Design what holds an underwater vehicle's bow camera on its tilt arm; it swings 90° up and down.

Datum: the tilt axis on the centre line; x to port, y aft, z up, camera level. The camera is 35 mm across and lies along y from -139 to -35, its axis at z 39. The bezel on its first 22 mm is 41 across, the tail on its last 12 mm 42. A hose clip with a 12 mm band holds it at y -81. The arm's flat top is at z -1, from x 47 to 57, with M4 threads at x 52, y -44 and -58.

All swings in a notch 124 mm wide. A fixed clamp fills 32 mm round the tilt axis, except over the arm. A slip clutch of 4 N m limits knocks at the camera's front to 29 N from above or below, and to 103 N from ahead on the camera's axis. Sea water. Twelve a year.

Plate, ribs, a seat and passages for the band would take several set-ups to mill. Powder-printed PA12 gives them in one piece without a mould.

The base is a 9 mm plate, 72 mm wide, with a tab that reaches out to x = 58 over the arm. A knock from above twists the tab with 29 N x 87 mm = 2.5 N m, one from ahead with 103 N x 35.5 mm = 3.7 N m. At the arm's edge, 29 x 9 mm, the larger is 3,700 / (0.27 x 29 x 81) = 5.8 MPa in shear. It also bends the tab there with 103 N x 47 mm = 4.8 N m, or 6 x 4,800 / (9 x 29²) = 3.8 MPa. Together they count as 11 MPa, little for nylon.

Two ribs, 8 mm thick and 21 high, with a recess in the outer flank that leaves 6 mm, carry the camera on edges cut to its radius, so it centres itself. Their front is cut wider, to 43 mm, for the bezel. Shallower ribs below stiffen the plate. Slots beside the ribs, 13 mm wide, lead the band under the plate and keep it in place. The back edge stays 38 mm from the axis and clears the clamp.

The part in CadQuery (millimetres):

```python
"""Cradle. Stands as on the vehicle, about the point where the tilt axis crosses the centre line."""

import math
import cadquery as cq

CAMERA_Y = -377
CAMERA_Z = 303
CAMERA_L = 104
CAMERA_R = 17.5
CAMERA_CLIP = 58
CLIP_W = 12
TILT_AT = (-120, -238, 264)
TILT_ARM = (167, 177)
LEVER_SCREWS_Y = (-44, -58)
LEVER_END_Y = -64
CRADLE_Y, CRADLE_W, CRADLE_Z, RIB_X = (-363, -276), 72, (263, 272), (13, 21)


def outline(corners, plane="XY", origin=(0, 0, 0)):
    """A closed wire through corners (u, v) or (u, v, radius)."""
    spots, arcs = [cq.Vector(*c[:2]) for c in corners], []
    for k, (corner, here) in enumerate(zip(corners, spots)):
        back, on = (spots[k - 1] - here).normalized(), (spots[(k + 1) % len(spots)] - here).normalized()
        radius, half = corner[2] if len(corner) > 2 else 0, back.getAngle(on) / 2
        reach = radius / math.tan(half)
        middle = here + (back + on).normalized() * (radius / math.sin(half) - radius)
        arcs.append((radius, here + back * reach, middle, here + on * reach))
    wire = cq.Workplane(plane, origin=origin).moveTo(arcs[-1][3].x, arcs[-1][3].y)
    for radius, start, middle, end in arcs:
        wire = wire.lineTo(start.x, start.y)
        if radius:
            wire = wire.threePointArc((middle.x, middle.y), (end.x, end.y))
    return wire.close()


def block(x, y, z):
    return cq.Workplane(origin=(x[0], y[0], z[0])).box(x[1] - x[0], y[1] - y[0], z[1] - z[0], centered=False)


STRAP_GROOVE = (CLIP_W + 1, 1)
LEVER_T = TILT_ARM[1] - TILT_ARM[0]
LEVER_X = TILT_AT[0] + TILT_ARM[0]
CRADLE_SCREWS = [(LEVER_X + LEVER_T / 2, y) for y in LEVER_SCREWS_Y]

front, back = (y - TILT_AT[1] for y in CRADLE_Y)
low, high = (z - TILT_AT[2] for z in CRADLE_Z)
tab, camera_z, clip_y = LEVER_X + LEVER_T + 1, CAMERA_Z - TILT_AT[2], CAMERA_Y + CAMERA_CLIP - TILT_AT[1]
half = CRADLE_W / 2

cradle = outline([(-half + 8, front, 3), (half - 10, front, 3), (half, front + 14, 5), (half, LEVER_END_Y - 6, 5), (tab, LEVER_END_Y, 3), (tab, back, 3),
                  (-half + 8, back, 3), (-half, back - 12, 5), (-half, front + 12, 5)], origin=(0, 0, low)).extrude(high - low)
for x in (RIB_X[0], -RIB_X[1]):
    rib = outline([(front + 1, high), (back - 10, high), (back - 10, high + 21, 4), (front + 1, high + 21, 20)],
                  "YZ", (x, 0, 0)).extrude(RIB_X[1] - RIB_X[0])
    recess = outline([(front + 7, high), (back - 14, high), (back - 14, high + 16, 2), (front + 7, high + 16, 15)],
                     "YZ", (math.copysign(RIB_X[1], x), 0, 0)).extrude(2, both=True)  # the recess in its flank
    keel = outline([(front + 1, low), (front + 7, low - 9, 3), (back - 10, low - 9, 3), (back - 4, low)],
                   "YZ", (x, 0, 0)).extrude(RIB_X[1] - RIB_X[0])
    cradle = cradle.union(rib).cut(recess).union(keel)

# the camera's seat, and room for its bezel
seat = cq.Workplane("XZ", origin=(0, CAMERA_Y - TILT_AT[1], camera_z))
cradle = cradle.cut(seat.circle(CAMERA_R).extrude(-CAMERA_L))
cradle = cradle.cut(seat.circle(21.5).extrude(-23))

way = (clip_y - STRAP_GROOVE[0] / 2, clip_y + STRAP_GROOVE[0] / 2)
cradle = cradle.cut(block((-half, half), way, (low - 10, low)))
for s in (-1, 1):
    cradle = cradle.cut(block(sorted((s * RIB_X[1], s * (RIB_X[1] + 2))), way, (low, high)))
cradle = cradle.cut(cq.Workplane(origin=(0, 0, low)).pushPoints(CRADLE_SCREWS).circle(4.5 / 2).extrude(high - low))

result = cradle
```
